- Carries spilled isopropyl alcohol from a sump well to the hose of a drain pump.
- Datum: centre of the well's flat floor; x to the right, y to the rear, z up. The well is 97.6 mm inside.
- A leak probe, 14 mm across at its tip, stands at x −22 and wets at z 15. The pickup's axis is at x +22, y 0, and it must draw from below the probe.
- The hose's compression end takes 19.05 mm tube, 24.4 mm deep. The tube starts at x −10, y −317, z 247.4 and leaves toward +x.
- A steel shelf at z 199 can be drilled to hold the pickup.
- The pump draws up to 40 L/min.
- Quantity: 60 a year.

One bent tube does this without a joint between hose and well, where a leak would let air in. It is 19.05 × 1.6 in 316L, because it may stand in solvent for long periods.

From the hose the tube runs 110 mm toward +x to its first corner, which leaves about 60 mm straight before the bend begins: enough for the 24.4 mm fitting. It then turns back over the well and drops to the floor. Both bends have a 38 mm radius, so one former makes them.

The mouth stops 4 mm above the floor. The gap round its edge is π × 15.85 × 4 = 199 mm², as much as the 197 mm² bore, so it does not throttle the pump. It lies 11 mm below the probe's tip, and less than 30 mL stays behind. The straight drop passes through the shelf, where it is welded.

CAD program (OpenSCAD, mm):

```openscad
// Drain pickup. Its origin is the centre of the tube's end in the hose, at x -10, y -317, z 247.4 from the datum on the well's floor; the axes point the same way.

$fn = 96;

DEPTH = 1300;
BASE = 100;
TUBE = 50;
SKIN = 1.5;
PARTITION = 750;
INSIDE = SKIN + TUBE;  // inner face of a frame rail that lies behind a sheet skin
SUMP_T = 1.5;
SUMP_FLOOR = BASE + TUBE + SUMP_T;
SUMP_FALL = 0.6;  // its floor falls so many degrees toward the rear
SUMP_YS = [INSIDE + SUMP_T, DEPTH - INSIDE - SUMP_T];
WELL = [2310, 1190];
WELL_WALL = 2;
WELL_DEPTH = 40;
WELL_OFFSET = 22;

function sump_floor(y) = SUMP_FLOOR + (SUMP_YS[1] - y) * tan(SUMP_FALL);

WELL_FLOOR = round((sump_floor(WELL[1]) - SUMP_T - WELL_DEPTH + WELL_WALL) * 10) / 10;
WELL_PICKUP = [WELL[0] + WELL_OFFSET, WELL[1]];
LINE = 19.05;
LINE_WALL = 1.6;
LINE_BEND = 38;
PLATE_Y = PARTITION + TUBE;
PLATE_T = 3;
VALVE_BASE = 20;
LINE_Y = PLATE_Y + PLATE_T + TUBE + VALVE_BASE;
ARM = 40;  // a fitting's arm
BALL_VALVE = 90;  // a ball valve over its tube ends
PUMP_IN_Z = 360;
PUMP_X = 330;
DRAIN_X = 2100;
PUMP_HOSE_REACH = PUMP_X - ARM - BALL_VALVE;
DRAIN_PICKUP_ROUTE = [
    for (x = [0, 110]) [DRAIN_X + PUMP_HOSE_REACH + x, LINE_Y, PUMP_IN_Z],
    [WELL_PICKUP[0], WELL_PICKUP[1], PUMP_IN_Z],
    [WELL_PICKUP[0], WELL_PICKUP[1], WELL_FLOOR + 4]
];
eps = 0.01;

function about(origin, points) = [for (point = points) point - origin];

d = LINE;
wall = LINE_WALL;
radius = LINE_BEND;

points = about(DRAIN_PICKUP_ROUTE[0], DRAIN_PICKUP_ROUTE);
legs = [for (i = [0 : 2]) points[i + 1] - points[i]];
turn = atan2(legs[1][1], legs[1][0]);  // from the first leg to the second
drop = 90;  // from the second leg straight down
turn_cut = radius * tan(turn / 2);  // what a bend takes off each of its legs
drop_cut = radius * tan(drop / 2);

// a straight rod along x
module leg(from, to, r) {
    translate([from, 0, 0])
        rotate([0, 90, 0])
            cylinder(r = r, h = to - from);
}

// a bend from +x toward +y; the children go on from its end
module bend(angle, r) {
    translate([0, radius, 0]) {
        rotate([0, 0, -90])
            rotate_extrude(angle = angle)
                translate([radius, 0])
                    circle(r = r);
        rotate([0, 0, angle])
            translate([0, -radius, 0])
                children();
    }
}

// the whole route as a solid rod, longer by over at both ends
module rod(r, over = 0) {
    first = norm(legs[0]) - turn_cut;
    second = norm(legs[1]) - turn_cut - drop_cut;
    third = norm(legs[2]) - drop_cut;

    leg(-over, first + eps, r);
    translate([first, 0, 0])
        bend(turn, r) {
            leg(-eps, second + eps, r);
            translate([second, 0, 0])
                rotate([-90, 0, 0])
                    bend(drop, r)
                        leg(-eps, third + over, r);
        }
}

difference() {
    rod(d / 2);
    rod(d / 2 - wall, over = 1);
}
```
